In a toy robot's right leg, a rod inside the thigh keeps the shin at a constant lean while the thigh swings 12° each way.

Datum: hip axis (forward, up) and the leg's middle plane.
- Upper pin: steel, 3 mm, at (−11, −2.5). It comes from the pelvis, whose face is 14 mm inward, and ends 2 mm outward.
- Lower pin: steel, 3 mm, at (−8, −52), between shin bosses 4.3 mm apart.
- The thigh's inner wall, 12 to 13.5 mm inward, has a curved slot about 6.2 mm wide round the upper pin. Its ends must stop the hip against this part.
- Inside the thigh, the rear wall is at −11.5 forward at 23.5 below the hip. From 29.5 below, a slot 5 mm wide opens that wall.

Worst loads are 82 N along the rod and 40 N sideways at the curved slot. Play at the pins lets the whole body flop, so keep it small. 200,000 a year.

A straight rod between the pins would reach 12.4 mm behind the hip at 23.5 mm down, and cut into the thigh's rear wall at 11.5 mm. So the rod bows forward by about 5 mm and comes out through the slot lower down.

The bow turns the 82 N into bending. The section is 4 × 5.4 mm: 82 × 5.3 / 19.4 = 22 MPa. The direct load adds 82 / 21.6 = 4 MPa, which makes 26 MPa. Glass-filled nylon carries that and stays stiff.

At the top a hub 15.75 mm long, tapering from 5.7 mm, runs inward through the curved slot to 0.25 mm from the pelvis. It is the hip's stop, and the steel pin inside it backs the 40 N.

Both bores are 3.1 mm, for 0.1 mm of play. The long one is straight only for its first 5 mm and then widens toward the pelvis, so the core pin draws. The lower eye is 7 mm across and 4 mm thick, with 0.15 mm free on each side.

The model, in CadQuery:

```python
"""Right thigh rod, mirrored from the left one.

x is forward from the hip axis and y is the height above the floor, with the hip axis at 141.5.
z = 0 is the rod's outer face, and the hub runs inward to -z; the leg's middle plane is z = -2.
"""

import math
import cadquery as cq


def slope(degrees):
    return math.tan(math.radians(degrees))


def polar(centre, radius, degrees):
    return centre[0] + radius * math.cos(math.radians(degrees)), centre[1] + radius * math.sin(math.radians(degrees))


def moved(point, by):
    return point[0] + by[0], point[1] + by[1]


def band(path, width, radius, z):
    """The outline of a strip along path at the height z, its middle line bent to radius at each inner point."""
    ways = [math.degrees(math.atan2(b[1] - a[1], b[0] - a[0])) for a, b in zip(path, path[1:])]
    turns = [(b - a + 180) % 360 - 180 for a, b in zip(ways[:1] + ways, ways + ways[-1:])]

    def side(s):
        """One long side: its start, the two ends of each bend, and its end."""
        points = []
        for p, way, turn in zip(path, ways[:1] + ways, turns):
            tip = polar(p, s * width / 2 / math.cos(math.radians(turn / 2)), way + turn / 2 + 90)
            reach = (radius - s * math.copysign(width / 2, turn)) * slope(abs(turn) / 2)
            points += [polar(tip, -reach, way), polar(tip, reach, way + turn)]
        return points[1:-1]

    left, right = side(1), side(-1)
    outline = cq.Workplane("XY", origin=(0, 0, z)).moveTo(*right[0])
    for run in (left, right[::-1]):
        outline = outline.lineTo(*run[0])
        for start, end in zip(run[1:-1:2], run[2:-1:2]):
            outline = outline.lineTo(*start).tangentArcPoint(end, relative=False)
        outline = outline.lineTo(*run[-1])
    return outline.wire().val()


DRAFT = 1.0
PIN_DRAFT = 0.6
LEAD_IN = 0.4  # chamfer at the mouth of a bore or socket
HIP = (0, 141.5)
KNEE = (3, 92)
LEG_Y = 28  # middle of each leg
PELVIS_W = 14  # half width
CLOSE_PLAY = 0.1  # on the diameter, where play would let the body flop
ROD_HUB_D = 6
ROD_PIN_D = 3
THIGH_ROD_OFFSET = (-11, -2.5)
ROD_TOP, ROD_FOOT = moved(HIP, THIGH_ROD_OFFSET), moved(KNEE, THIGH_ROD_OFFSET)
THIGH_ROD_BENDS, ROD_T, ROD_W = [(-4.4, 118), (-4.8, 106.5), (-11.3, 96.5)], 4, 5.4
ROD_HUB_END = LEG_Y - PELVIS_W - 0.25  # from the leg's middle; the hub shows in the thigh's slot, where it is led onto its pin


def peg(at, d, height, draft=DRAFT):
    """A round prism, d across at z = 0."""
    return cq.Workplane("XY", origin=(*at, 0)).circle(d / 2).extrude(height, taper=draft)


def seat_hole(at, d, mouth, end, chamfer=LEAD_IN, land=None):
    """The seat of a steel pin, with a lead-in at its mouth. A deep one is straight only for a land at its end."""
    wide = d / 2 + (round((mouth - end - land) * slope(PIN_DRAFT), 2) if land else 0)
    profile = [(0, mouth), (wide + chamfer, mouth), (wide, mouth - chamfer)]
    if land:
        profile.append((d / 2, end + land))
    profile += [(d / 2, end), (0, end)]
    return cq.Workplane("XZ", origin=(*at, 0)).polyline(profile).close().revolve(360, (0, 0, 0), (0, 1, 0))


def make_left_thigh_rod():
    """A bowed rod with an eye at its foot and a long hub at its top; drawn from its outer face."""
    hub = ROD_T / 2 + ROD_HUB_END
    path = [ROD_TOP, *THIGH_ROD_BENDS, ROD_FOOT]
    bow = cq.Solid.makeLoft([band(path, ROD_W, 12, 0), band(path, ROD_W - 2 * ROD_T * slope(DRAFT), 12, ROD_T)], True)
    return (
        cq.Workplane(obj=bow)
        .union(peg(ROD_FOOT, ROD_HUB_D + 1, ROD_T))
        .union(peg(ROD_TOP, ROD_HUB_D - 0.3, hub, PIN_DRAFT))
        .cut(seat_hole(ROD_FOOT, ROD_PIN_D + CLOSE_PLAY, ROD_T, -1))
        .cut(seat_hole(ROD_TOP, ROD_PIN_D + CLOSE_PLAY, hub, -1, 0.6, 6))
    )


result = make_left_thigh_rod().mirror("XY")
```
